Design the upper half of a hollow, lit guard ring round a toy aircraft's propeller. Sizes are from the rotor's axis, with z = 0 at the rim of the trough below.

The trough's rim has an inner wall from radius 35.1 to 36.0 and an outer one from 40.1 to 41. An LED strip at radius 36.1 stands 0.9 mm above the rim and shines outward. Three pads at radius 38.3, 120° apart, lie at z = −2.2 and have 1.6 mm holes from below, for 1.4 mm tapping screws that reach up to 5.1 mm above the pads. Cheeks beside them leave 4.1 mm at the first pad and 3.0 mm at the others. Two 0.55 mm leads come out 9° to one side of the first pad, left or right by corner.

The propeller sweeps radius 31.5. The body's cover leaves an arc of radius 5.15 about radius 36. The ring hits walls. We need 800,000 a year, and one design must serve every corner.

Light has to pass and walls will be hit, so I choose translucent PP, injection moulded 0.8 mm thick. It gives under a blow rather than cracking, and takes tapping screws well.

The outside is an arc of radius 5 mm, which clears the body's cover by 0.15 mm. The inner wall starts at radius 34.85, outside the propeller's sweep, and leans outward as it rises, which gives draft. A chamfer on its rim leads it past the LED strip.

Three 2.8 mm bosses reach down to the pads, with 1.1 mm pilots 5.7 mm deep. Ribs tie them to both walls. The outer ribs run 0.1 mm inside the trough's wall and centre the cover before it can catch the strip. A key about 4 mm wide on the first boss fits only the wide cheeks, so the cover goes on one way. Notches of 2.2 by 1.2 mm on both sides of that boss let the leads out at any corner.

The model, in CadQuery:

```python
"""Ring cover. The rotor's axis is z, the trough's rim lies at z = 27 (the brief's z = 0), and the first boss lies on +x."""

import math
import cadquery as cq

WALL = 0.9
DRAFT = 1
LEAN = math.tan(math.radians(DRAFT))
LEAD_IN = 0.3
SLIP = 0.1  # play on each side of a moulded spigot
PILOT_D = 1.1
BOSS_D = 2.8
RING_PILOT_DEPTH = 5.7
RING_OUT, RING_IN = 41, 35
SEAM_Z = 27
RING_TOP = 32
COVER_R, COVER_WALL, COVER_FLARE, RIDGE_R = RING_TOP - SEAM_Z, 0.8, 0.5, 1
RING_SCREW_R, RING_SCREW_TURN = 38.3, 9  # the bosses' radius, and the angle from the first boss to each lead notch
RING_SEAT_Z = 23.9
RING_PAD_Z = RING_SEAT_Z + WALL
KEY_L = 4
COVER_IN = RING_IN - 0.15  # the cover's inner wall passes the light strip by just under 0.4
NOTCH_W, NOTCH_H = 2.2, 1.2  # lets the strip's leads out under the body's cover
STRIP_H = 3
STRIP_Z = RING_PAD_Z + 0.1 + STRIP_H / 2


def peg(d, z0, z1, x=0, y=0):
    """A round feature, d across at z0, that narrows by the draft toward z1."""
    h = abs(z1 - z0)
    plane = cq.Plane((x, y, z0), (0, 1, 0), (0, 0, z1 - z0))
    return cq.Workplane(obj=cq.Solid.makeCone(d / 2, d / 2 - h * LEAN, h).moved(plane.location))


def stub(d, z0, z1, x=0, y=0):
    """The same, d across at its narrow end z0."""
    return peg(d + 2 * abs(z1 - z0) * LEAN, z1, z0, x, y)


def bore(d, z0, z1, x=0, y=0, lead=LEAD_IN):
    """A straight hole from its mouth at z0, with a lead-in."""
    way = math.copysign(1, z1 - z0)
    return (
        cq.Workplane("XZ")
        .polyline([(0, z0), (d / 2 + lead, z0), (d / 2, z0 + way * lead), (d / 2, z1), (0, z1)])
        .close()
        .revolve(360, (0, 0, 0), (0, 1, 0))
        .translate((x, y, 0))
    )


def rib(x0, x1, width, z0, z1):
    """A straight rib along x that narrows by the draft from z0 to z1."""
    inset = abs(z1 - z0) * LEAN
    wires = [
        cq.Wire.makePolygon(
            [
                cq.Vector(x0 + k, k - width / 2, z),
                cq.Vector(x1 - k, k - width / 2, z),
                cq.Vector(x1 - k, width / 2 - k, z),
                cq.Vector(x0 + k, width / 2 - k, z),
            ],
            close=True,
        )
        for z, k in ((z0, 0), (z1, inset))
    ]
    return cq.Workplane(obj=cq.Solid.makeLoft(wires, True))


def ring_arch(wall, foot=SEAM_Z):
    """The ring cover's solid section, or what lies wall inside it."""
    inside = COVER_IN + wall
    section = (
        cq.Sketch()
        .push([(RING_OUT - COVER_R, SEAM_Z)])
        .circle(COVER_R - wall)
        .reset()
        .polygon(
            [
                (inside, foot),
                (RING_OUT + 1, foot),
                (RING_OUT + 1, RING_TOP + 1),
                (inside + COVER_FLARE, RING_TOP + 1),
                (inside, foot),
            ],
            mode="i",
        )
        .vertices(">Y")
        .fillet(RIDGE_R - wall / 2)
    )
    return cq.Workplane("XZ").placeSketch(section).revolve(360, (0, 0, 0), (0, 1, 0))


def turned(body, angle):
    """The body turned about the rotor's axis."""
    return body.rotate((0, 0, 0), (0, 0, 1), angle)


def lead_notches():
    notch = rib(RING_OUT - 1.6, RING_OUT + 1, NOTCH_W, SEAM_Z, SEAM_Z + NOTCH_H)
    return [turned(notch, side * RING_SCREW_TURN) for side in (1, -1)]


def make_ring_cover():
    cover = ring_arch(0).cut(ring_arch(COVER_WALL))
    # A lead-in on the inner rim, toward the strip
    cover = cover.edges("<Z").edges(cq.selectors.RadiusNthSelector(1)).chamfer(0.25)
    # Three screw bosses, tied to both walls; the outer ties centre the cover in its trough before its rim reaches the strip
    guide = (
        rib(RING_SCREW_R, RING_OUT - WALL - SLIP, 1.1, SEAM_Z, RING_PAD_Z + LEAD_IN)
        .edges("<Z")
        .edges(">X")
        .chamfer(0.55)
    )
    inside = ring_arch(COVER_WALL / 2, RING_PAD_Z - 0.5)
    boss = (
        stub(BOSS_D, RING_PAD_Z, RING_TOP, RING_SCREW_R)
        .union(rib(COVER_IN, RING_SCREW_R, 2.2, RING_TOP, STRIP_Z + STRIP_H / 2 + 0.3))
        .union(rib(RING_SCREW_R, RING_OUT, 1.4, RING_TOP, SEAM_Z))
        .union(guide)
        .intersect(inside)
    )
    for angle in (0, 120, 240):
        cover = cover.union(turned(boss, angle))
    # The key on the first boss
    key = rib(-KEY_L / 2 - 0.05, KEY_L / 2 + 0.05, 1.1, RING_TOP, RING_PAD_Z + LEAD_IN)
    cover = cover.union(turned(key, 90).translate((RING_SCREW_R, 0, 0)).intersect(inside))
    pilot = bore(PILOT_D, RING_PAD_Z, RING_PAD_Z + RING_PILOT_DEPTH, RING_SCREW_R, lead=0.2)
    for angle in (0, 120, 240):
        cover = cover.cut(turned(pilot, angle))
    # A notch for the strip's leads on either side of a boss, so that one cover fits all rings
    for notch in lead_notches():
        cover = cover.cut(notch)
    return cover


result = make_ring_cover()
```
